The cargo drone's two nose doors close against the front edge of the pod, and rain must stay out of the cargo bay. This part seals the lower half of that joint.

The belly's front edge lies in one upright plane. Measured from the pod's centreline and its widest line, it reaches 641 mm to each side and 473 mm down, with rounded lower corners. The edge is 3.2 mm thick and begins 0.8 mm inside the outer surface. The doors' edges are 3 mm thick, flush with the outer surface, and stop 4 mm short of the belly's edge when shut. At the widest line another seal takes over. Each door turns on upright pins, 600 mm from the centreline and 78 mm behind the belly's edge.

The doors are shut by hand, several times a day, in sun and frost. 60 a year.

Since the whole edge lies in one plane, the seal can be a flat U cut from closed-cell sponge sheet, about 1,280 mm wide and 472 mm tall. One piece leaves no joints in the lower corners, where water collects. Die cutting suits the flat shape.

The sheet is 6 mm thick and the shut gap is 4 mm, so along the bottom the doors squeeze it by a third. That is light enough to close by hand. The strip begins 1 mm inside the outer surface, so that it does not stand proud, and is 11 mm wide. It is bonded to the belly's edge, so it does not swing with the doors.

The contact is narrow. The door's edge bears on only 2 mm of the width. A hose test must show whether that is enough.

The belly's edge alone is too narrow to hold the seal along the sides. There the door's edge lies up to 41 mm outboard of its hinge pin and 82 mm ahead of it, so it closes about two parts inward to one forward. It comes in about 3 mm ahead of the belly's edge, meets the 6 mm sponge on its outer flank, and pushes it inward instead of squeezing it. The belly's edge alone would give a bond of only about 3 mm, from which the sponge could peel. So the belly's designer is asked for a backing strip inside that edge and flush with it, all along the U, 8 mm wide and 4 mm thick. It clears the lower hinge plates by about 2 mm. The seal is bonded on once the belly has this strip, and then holds by all its 11 mm. With that strip in place, the hose test must also show whether the pushed flank keeps the rain out along the sides.

The part in CadQuery (millimetres):

```python
"""Sill seal, laid flat: x runs across from the pod's centreline, y up from the ground (the widest line is at 1100), z forward from the belly's edge.
In POD, DOOR_SEAM and the hull functions, y runs aft from the wing's leading edge and z up from the ground."""

import math
import cadquery as cq

POD = (
    (-1378, 0, 1035, 1035, 1035, 2.6, 2.6),
    (-1369, 150, 992, 1070, 1035, 2.9, 2.9),
    (-1345, 274, 945, 1112, 1036, 3.2, 3.2),
    (-1265, 438, 850, 1215, 1042, 3.6, 3.4),
    (-1165, 528, 768, 1329, 1055, 3.8, 3.6),
    (-1040, 586, 702, 1445, 1074, 3.9, 3.8),
    (-900, 622, 657, 1556, 1092, 4.0, 3.9),
    (-743, 641, 627, 1666, 1100, 4.0, 4.0),
    (-500, 650, 605, 1770, 1100, 4.0, 4.0),
    (-250, 650, 600, 1817, 1100, 4.0, 4.0),
    (0, 650, 600, 1824, 1100, 4.0, 4.0),
    (400, 650, 600, 1765, 1100, 4.3, 4.0),
    (780, 640, 600, 1680, 1100, 4.6, 4.0),
    (1200, 605, 622, 1660, 1100, 4.4, 3.8),
    (1600, 530, 720, 1656, 1155, 3.9, 3.3),
    (2000, 420, 875, 1654, 1250, 3.3, 2.8),
    (2400, 295, 1060, 1652, 1350, 2.8, 2.4),
    (2650, 212, 1190, 1644, 1412, 2.4, 2.2),
    (2860, 146, 1316, 1606, 1460, 2.1, 2.1),
    (2920, 127, 1353, 1591, 1472, 2.1, 2.1),
)
CROWN = 0.05  # sides, roof and belly lean this much off their middle: the draft of the shells
WAIST = 1100
DOOR_SEAM = -743
DOOR_GAP = 4
FOAM = 6
FOAM_DEPTHS = (1, 12)  # under the outer surface; the belly's edge carries the seal as far as 4, and the belly's backing strip from there to 12


def fair(knots, values, u):
    """The value at u on a smooth curve through the values that never overshoots them."""
    k = min(max(sum(knot <= u for knot in knots) - 1, 0), len(knots) - 2)
    rate = lambda i: (values[i + 1] - values[i]) / (knots[i + 1] - knots[i])

    def slope(i):
        if i in (0, len(knots) - 1):
            return rate(min(i, len(knots) - 2))
        before, after, p, q = knots[i] - knots[i - 1], knots[i + 1] - knots[i], rate(i - 1), rate(i)
        return 3 * (before + after) / ((2 * after + before) / p + (after + 2 * before) / q) if p * q > 0 else 0

    h = knots[k + 1] - knots[k]
    t = (u - knots[k]) / h
    return (1 + 2 * t) * (1 - t) ** 2 * values[k] + t * t * (3 - 2 * t) * values[k + 1] + h * t * (1 - t) * ((1 - t) * slope(k) - t * slope(k + 1))


def ends_of(rows):
    """Where a hull begins and ends; an open end counts as lying further on."""
    return rows[0][0], rows[-1][0] + (1000 if rows[-1][1] else 0)


def station(rows, y):
    """A measure along the hull that slows down toward its closed ends, so that they come out round."""
    nose, tail = ends_of(rows)
    return math.acos(min(max(1 - 2 * (y - nose) / (tail - nose), -1), 1))


def hull_row(rows, u):
    knots = [station(rows, row[0]) for row in rows]
    return [fair(knots, [row[i] for row in rows], u) for i in range(1, 7)]


def hull_point(rows, u, turn):
    """The point of the outside at station u, turn degrees round from the widest line."""
    (nose, tail), (half, belly, roof, waist, above, below) = ends_of(rows), hull_row(rows, u)
    c, s, mean = math.cos(math.radians(turn)), math.sin(math.radians(turn)), (roof - belly) / 2
    high, n = (roof - waist, above) if s > 0 else (waist - belly, below)
    h = s * mean / high
    r = 1 / ((1 - CROWN) * (abs(c) ** n + abs(h) ** n) ** (1 / n) + CROWN * (math.hypot(c, h / 10) + math.hypot(h, c / 10)) / 1.1)
    return cq.Vector(half * r * c, nose + (tail - nose) * (1 - math.cos(u)) / 2, waist + mean * r * s)


def hull_spot(rows, y, turn, depth=0):
    """The point at y that lies depth under the outside, and the outward normal there."""
    at = y
    for _ in range(3 if depth else 1):
        u = min(max(station(rows, at), 0.002), math.pi - 0.002)
        p = hull_point(rows, u, turn)
        normal = (hull_point(rows, u + 1e-4, turn) - p).cross(hull_point(rows, u, turn + 0.01) - hull_point(rows, u, turn - 0.01)).normalized()
        at = y + depth * normal.y
    p = p - normal * depth
    return cq.Vector(p.x, y, p.z), normal


def closed_curve(points):
    """A closed spline through the points."""
    return cq.Wire.assembleEdges([cq.Edge.makeSpline(points, periodic=True, parameters=list(range(len(points) + 1)))])


def hull_ring(rows, y, depth=0):
    return [hull_spot(rows, y, 7.5 * k - 90, depth)[0] for k in range(48)]


def hull_outline(rows, y, depth):
    """The outline of the section at y, laid flat."""
    return closed_curve([cq.Vector(p.x, p.z, 0) for p in hull_ring(rows, y, depth)])


side = -1

sketch = (
    cq.Sketch()
    .face(hull_outline(POD, DOOR_SEAM - DOOR_GAP, FOAM_DEPTHS[0]))
    .face(hull_outline(POD, DOOR_SEAM - DOOR_GAP, FOAM_DEPTHS[1]), mode="s")
    .push([(0, WAIST - side * 500)])
    .rect(2000, 1000, mode="s")
    .reset()
    .clean()
)

result = cq.Workplane("XY").placeSketch(sketch).extrude(FOAM)
```
